Half of a toy arm's wrist housing; a right half closes it at z 0. Datum: the wrist pivot; x back, y up, z outwards.
- Forearm: its side is at z 13, x above -9. A pin with a 7 mm journal enters from outside, its head at z 21.9.
- Tilt link: pulls at x 4, y 25.5 through a 3.6 mm stub, z 4.5 to 8.8.
- Gripper cylinder: along x at y 10.5, 12.4 mm across, with 3.6 mm trunnions at x -14 reaching z 10. Its tube leaves at the back, at y 12.7. Its cap, 15.9 mm across, ends at x -43.3, and its 6 mm rod runs on through the roll sleeve.
- Roll sleeve: same axis, 10.75 mm journal forward to x -69; its 6 mm wide pinion is centred on x -48.
- Roll rack: crosses above the pinion, up to y 21.2, and is pushed away from it. Its tip comes out through this side.
- Cover: plugs on top at y 30, over a tongue at x -26, z 5.

Load: 120 N mm of tilt. 60,000 a year, light, no screws.

Everything inside lies on or beside the gripper's axis, so the housing splits there, and both halves trap sleeve and cylinder as they close. It is an ABS injection moulding with 1.1 mm walls, and 2.1 mm at the side's lower raised panel. The cheek's front edge is a 1.5 mm wall, from x -11.2 to the hollow behind it at x -9.7, since a solid bar over 4 mm thick would sink and hold up the cycle. The hollow's lower front corner lies at y -0.5, which leaves 1.2 mm there; at y -1.8 it would leave 0.4. The lower panel runs on into the cheek, to x -10.3, since a slit of 0.4 mm would open between them if it ended at x -11.5.

A bulkhead and the nose's front wall carry half-bearings for the sleeve. Two bulkheads stand about 0.4 mm clear of the pinion's faces and fix it along the axis. A third steadies the cylinder, whose trunnion sits in its own boss.

Behind the body a cheek steps out to z 13.3 and passes the forearm. Its sleeve for the pivot pin runs the full width to z 21.7. An ear above carries the tilt link's stub in a boss that starts 0.3 mm from the link. With a 25.8 mm crank the two ears share about 5 N when the link pulls square to it.

A rib backs the rack across its travel, and a window lets the tip out. Four splined pegs close the halves, one of them tying the ears.

The part in CadQuery (millimetres):

```python
"""Wrist left."""

from math import atan2, cos, radians, sin, tan
import cadquery as cq

WALL = 1.1
DRAFT = 1
BOSS_DRAFT, POST_DRAFT = 0.5, 0.7
PLAY = 0.25  # on the diameter of a running fit
GAP = 0.3  # between faces that pass each other
BITE = 0.2  # a press fit crushes ribs or splines by twice the moulding tolerance
LEAD_IN = 0.3
PEG_D = 2.6
PEG_LENGTH = 3
POST_D = 3.4
SOCKET_D = 4.6
TENON = (7, 2.6, 3)  # long, thick, deep
PIN_D = 3.6  # trunnions and link pins
ARM_BORE = 10.2
ROD_D = 6
TAIL_PORT = 2.2  # off the axis, so that the piston's nose can't shut it
TUBE_D = 3.2
FOREARM_HALF = 13
FORK = 8.7
PIVOT_D = 7
EAR_TIE = (5.5, 36.5)
TILT_CRANK = (4, 25.5)  # the top link's pivot in the wrist, on the line of its cylinder
LINK_NOSE_HALF = 4.5
TOOL_Y, WRIST_HALF, WRIST_BACK, WRIST_TOP, NOSE_X, NOSE_D = 10.5, 17, -10, 30, -69, 31
EAR = (9.5, 14.5)
WRIST_PEGS = [(-56, 0.6), (-20, 0.6), (-35, 24.6)]
COVER_TENON = (-26, 5)
ROLL_X = -48
PINION_MODULE, PINION_TEETH, PINION_FACE = 0.8, 16, 6
PINION_R = PINION_MODULE * PINION_TEETH / 2
RACK_BACK = 21.2
SLEEVE_D = 10.75
CLAW_BARREL_X = -14


def polar(r, angle, centre=(0, 0)):
    return centre[0] + r * cos(radians(angle)), centre[1] + r * sin(radians(angle))


def rect(x0, y0, x1, y1, r=0):
    return [(x0, y0, r), (x1, y0, r), (x1, y1, r), (x0, y1, r)]


def slot(x, y, w, h, r=0):
    return rect(x - w / 2, y - h / 2, x + w / 2, y + h / 2, r)


def outline(points, inset=0.0, z=0.0):
    """The wire through corners (x, y) or (x, y, radius) at height z, drawn in by inset."""
    corners = [cq.Vector(p[0], p[1], z) for p in points]
    hand = 1 if sum(a.cross(b).z for a, b in zip(corners, corners[1:] + corners[:1])) > 0 else -1
    bends = []
    for k, corner in enumerate(corners):
        come = (corner - corners[k - 1]).normalized()
        go = (corners[(k + 1) % len(corners)] - corner).normalized()
        turn = atan2(come.cross(go).z, come.dot(go))
        corner = corner + (go - come) * (inset * hand / sin(turn))
        if len(points[k]) > 2 and points[k][2]:
            r = max(points[k][2] - inset * (1 if turn * hand > 0 else -1), 0.2)
            leg = r * tan(abs(turn) / 2)
            middle = corner + (go - come).normalized() * (r / cos(turn / 2) - r)
            bends.append((corner - come * leg, middle, corner + go * leg))
        else:
            bends.append((corner,))
    edges = []
    for bend, after in zip(bends, bends[1:] + bends[:1]):
        if len(bend) > 1:
            edges.append(cq.Edge.makeThreePointArc(*bend))
        if (after[0] - bend[-1]).Length > 1e-6:
            edges.append(cq.Edge.makeLine(bend[-1], after[0]))
    return cq.Wire.assembleEdges(edges)


def prism(points, z0, z1, inset=0.0, draft=DRAFT, edge=0.0, bevel=(0, 0), at="XY"):
    """An outline drawn from z0 to z1, leaning in by the draft. Its top edge is rounded, or its far edge bevelled (high, wide)."""
    way, lean = (1 if z1 > z0 else -1), tan(radians(draft))
    knee = z1 - way * bevel[0]
    levels = [(z0, inset), (knee, inset + lean * abs(knee - z0))]
    if bevel[0]:
        levels.append((z1, levels[1][1] + bevel[1]))
    solid = cq.Workplane(obj=cq.Solid.makeLoft([outline(points, i, z) for z, i in levels], True))
    if edge:
        solid = solid.faces(">Z").edges().fillet(edge)
    return cq.Workplane(obj=solid.val().moved(cq.Plane.named(at).location))


def turned(profile, spot):
    """A profile of (radius, height), revolved about Z and set at spot."""
    return cq.Workplane("XZ").polyline(profile).close().revolve(360, (0, 0, 0), (0, 1, 0)).translate((*spot, 0))


def post(spot, d, z0, z1, draft=BOSS_DRAFT, at="XY"):
    """A round post, or the pin that cores a hole: d across at z0."""
    r = d / 2 - abs(z1 - z0) * tan(radians(draft))
    solid = turned([(0, z0), (d / 2, z0), (r, z1), (0, z1)], spot)
    return cq.Workplane(obj=solid.val().moved(cq.Plane.named(at).location))


def hole(spot, d, z0, z1, lead=LEAD_IN):
    """A seat from its mouth at z0, with a lead-in, and without draft."""
    way = 1 if z1 > z0 else -1
    return turned([(0, z0 - way * 0.1), (d / 2 + lead + 0.1, z0 - way * 0.1), (d / 2, z0 + way * lead), (d / 2, z1), (0, z1)], spot)


def peg(spot, d, z0, z1):
    """A peg with a lead-in and six sharp splines, which crush in a round hole of d and spare its wall."""
    return prism([polar((d + BITE) / 2 * (0.75 if k % 2 else 1), 30 * k, spot) for k in range(12)], z0, z1, draft=0, bevel=(0.4, LEAD_IN))


def tenon(x, y, z, way=-1, size=TENON):
    """A flat tongue along y, from the face at y, with a lead-in."""
    long, thick, deep = size
    return prism(slot(z, x, thick, long), y - way * 0.8, y + way * (deep - 0.1), draft=0, bevel=(0.4, 0.4), at="ZX")


def tray(points, z0, z1, edge=2.0, wall=WALL):
    """The outside of a shell from its rim at z0 to its back at z1, and the room in it."""
    way = 1 if z1 > z0 else -1
    return prism(points, z0, z1, edge=edge), prism(points, z0, z1 - way * wall, wall, edge=max(edge - wall, 0))


def nose(w):
    """The round nose, drawn in by w."""
    barrel = post((TOOL_Y, 0), NOSE_D - 2 * w, NOSE_X - 1, -57, 0, at="YZ")
    return barrel.intersect(prism(rect(NOSE_X, -10, -57.7, 30), 0, 20, 1.2 * w))


back, root, cheek_in, cheek_out = WRIST_BACK, WRIST_HALF - 0.6, FOREARM_HALF + GAP, FOREARM_HALF + FORK
body = [(-61, -3.2, 3), (back, -3.2), (back, WRIST_TOP), (-42, WRIST_TOP, 3.2), (-43.5, 24.2, 0.5), (-61, 24.2, 3)]
cheek = [(back - 1.2, -2.7, 1.5), (back + 0.6, -2.7), (-4, -9.6, 5), (9.6, -7, 8), (10.5, 4, 20), (16.5, 20.5, 2), (13.5, 26, 2), (back - 1.2, 26.5, 2)]
cheek_room = [(back + 0.3, -0.5, 2), (-3.3, -8.1, 4), (8.3, -5.9, 7), (9.2, 4.2, 20), (15.1, 20.4, 1), (12.7, 24.6, 1), (back + 0.3, 25, 1)]  # leaves a front wall of 1.5
ear = [(back - 1, 25.4), (31, 25.4), (31, 30, 2), (18, 38.5, 8), (5, 43, 6), (-3.5, 39.5, 3), (-4, WRIST_TOP - 0.3), (back - 1, WRIST_TOP - 0.3)]
ear_room = [(-8.4, 26.6), (29.7, 26.6), (29.7, 29.4), (17.4, 37.4), (9, 37.9), (3, 37.9), (-2.3, 38.6), (-2.7, 28.4), (-8.4, 28.4)]
outside, room = tray(body, 0, WRIST_HALF, 2.4)
tower, tower_room = tray([(-58, 20), (-40, 20), (-40, 34.5), (-52, 34.5), (-52, 27.6), (-58, 27.6)], 0, 5.5, 0)
ribs = (ROLL_X - PINION_FACE / 2 - GAP - 0.7, ROLL_X + PINION_FACE / 2 + GAP + 0.7)

shell = (
    outside.union(tower)
    .union(nose(0))
    .union(prism(rect(back - 1, -3.2, back + 1, WRIST_TOP), 0, cheek_in))  # the back wall leans out, since the core forms it under cheek and ear
    .cut(prism(rect(back, -10, 10, 40), 0, cheek_in))
    .union(prism(cheek, cheek_in, cheek_out, bevel=(1, 1)))
    .union(prism(ear, *EAR, bevel=(0.7, 0.7)).cut(prism(rect(back, 15, 12, 25.6), EAR[0], EAR[1] + 1)))
    .union(prism(rect(-58, -1.4, -10.3, 7.6, 0.8), root, WRIST_HALF + 1, bevel=(0.5, 0.5)))  # runs on into the cheek
    .union(prism(rect(-38.5, 12, -19, 27, 0.8), root, WRIST_HALF + 0.5, bevel=(0.4, 0.4)))
    .cut(room)
    .cut(tower_room)
    .cut(nose(WALL))
    .cut(prism(cheek_room, cheek_in, cheek_out - WALL))
    .cut(prism(ear_room, EAR[0], EAR[1] - WALL))
)

# Bulkheads for the roll sleeve and the claw cylinder
for x in (*ribs, CLAW_BARREL_X - 12):
    shell = shell.union(prism(rect(x - 0.7, -2.4, x + 0.7, 23.4), root - 0.3, 0, draft=BOSS_DRAFT))
shell = (
    shell.cut(post((TOOL_Y, 0), SLEEVE_D + PLAY, ROLL_X - PINION_FACE / 2, NOSE_X - 1, at="YZ"))
    .cut(post((TOOL_Y, 0), ROD_D + 1, ROLL_X, ROLL_X + 6, 0, at="YZ"))
    .cut(post((TOOL_Y, 0), ARM_BORE + 2 * WALL + 0.15, CLAW_BARREL_X - 14, CLAW_BARREL_X - 10, 0, at="YZ"))
)

# Webs tie the bosses to the walls
width = POST_D - 0.4
for x, y in WRIST_PEGS[:2]:
    shell = shell.union(prism(rect(x - width / 2, -2.6, x + width / 2, y), root - 0.3, 0, draft=BOSS_DRAFT).intersect(outside))

# The claw cylinder's trunnion sits in a cored boss
trunnion, face, seat_d = (CLAW_BARREL_X, TOOL_Y), ARM_BORE / 2 + WALL + 0.6, PIN_D + 0.1
boss_d = SOCKET_D + seat_d - PEG_D + 2 * (root - face) * tan(radians(POST_DRAFT))
shell = (
    shell.union(prism(slot(CLAW_BARREL_X + 1.7, TOOL_Y, 3.4, 5.6), root - 0.3, face, draft=BOSS_DRAFT))
    .union(post(trunnion, boss_d, root, face, POST_DRAFT))
    .cut(hole(trunnion, seat_d, face, face + PEG_LENGTH))
    .cut(post(trunnion, seat_d - 0.04, face + 1, root - 0.6))
    .cut(post((TOOL_Y + TAIL_PORT, 0), TUBE_D + 1.6, back - 2, back + 1, 0, at="YZ"))
)

# A window for the rack, and a rib that backs it from there to the joint face
window = rect(ROLL_X - PINION_FACE / 2 - 0.2, TOOL_Y + PINION_R - PINION_MODULE - 0.2, ROLL_X + PINION_FACE / 2 + 0.2, RACK_BACK + 0.2)
shell = shell.cut(prism(window, WRIST_HALF - 3, WRIST_HALF + 2, inset=-0.05)).union(
    prism(rect(ROLL_X - 0.8, RACK_BACK + 0.08, ROLL_X + 0.8, 23.8), root, 0, draft=BOSS_DRAFT).intersect(outside)
)

# A sleeve through the cheek for the pivot
pivot_d = PIVOT_D + PLAY
shell = (
    shell.union(post((0, 0), pivot_d + 2 * WALL + 0.3, cheek_out - 0.5, cheek_in, DRAFT))
    .cut(post((0, 0), pivot_d + 0.02 * (cheek_out - cheek_in), cheek_out, cheek_in, 0.5))
    .cut(hole((0, 0), pivot_d, cheek_out, cheek_in))
)

# The top link's pivot, the ear's tie and the cover's tenon
shell = (
    shell.union(post(TILT_CRANK, PIN_D + 3, EAR[1] - 0.6, LINK_NOSE_HALF + GAP, DRAFT))
    .union(post(TILT_CRANK, PIN_D + 3.3, cheek_out - 0.6, EAR[1] - 0.7).intersect(prism(cheek, cheek_in - 1, cheek_out, 0.3)))
    .cut(post(TILT_CRANK, PIN_D + PLAY + 0.05, LINK_NOSE_HALF, EAR[1] - WALL - 0.4, POST_DRAFT))
    .cut(hole(TILT_CRANK, PIN_D + PLAY, LINK_NOSE_HALF + GAP, LINK_NOSE_HALF + 1))
    .union(post(EAR_TIE, SOCKET_D + 0.8, EAR[1] - 0.6, 0, POST_DRAFT))
    .cut(post(EAR_TIE, PEG_D + 0.5, EAR[1], 4.2, POST_DRAFT))
    .union(tenon(COVER_TENON[0], WRIST_TOP, COVER_TENON[1], 1))
    .cut(prism(slot(COVER_TENON[0], WRIST_TOP - 0.5, TENON[0] + 1, 3), 0, COVER_TENON[1] - TENON[1] / 2))
)

# Posts from the wall to the joint face, each with a peg beyond it
foot = POST_D + 2 * (root - 0.3) * tan(radians(POST_DRAFT))
for spot in WRIST_PEGS:
    shell = shell.union(post(spot, foot, root - 0.3, 0, POST_DRAFT)).union(peg(spot, PEG_D, 0, 0.2 - PEG_LENGTH))
shell = shell.union(peg(EAR_TIE, PEG_D, 0, 0.2 - PEG_LENGTH))

result = shell
```
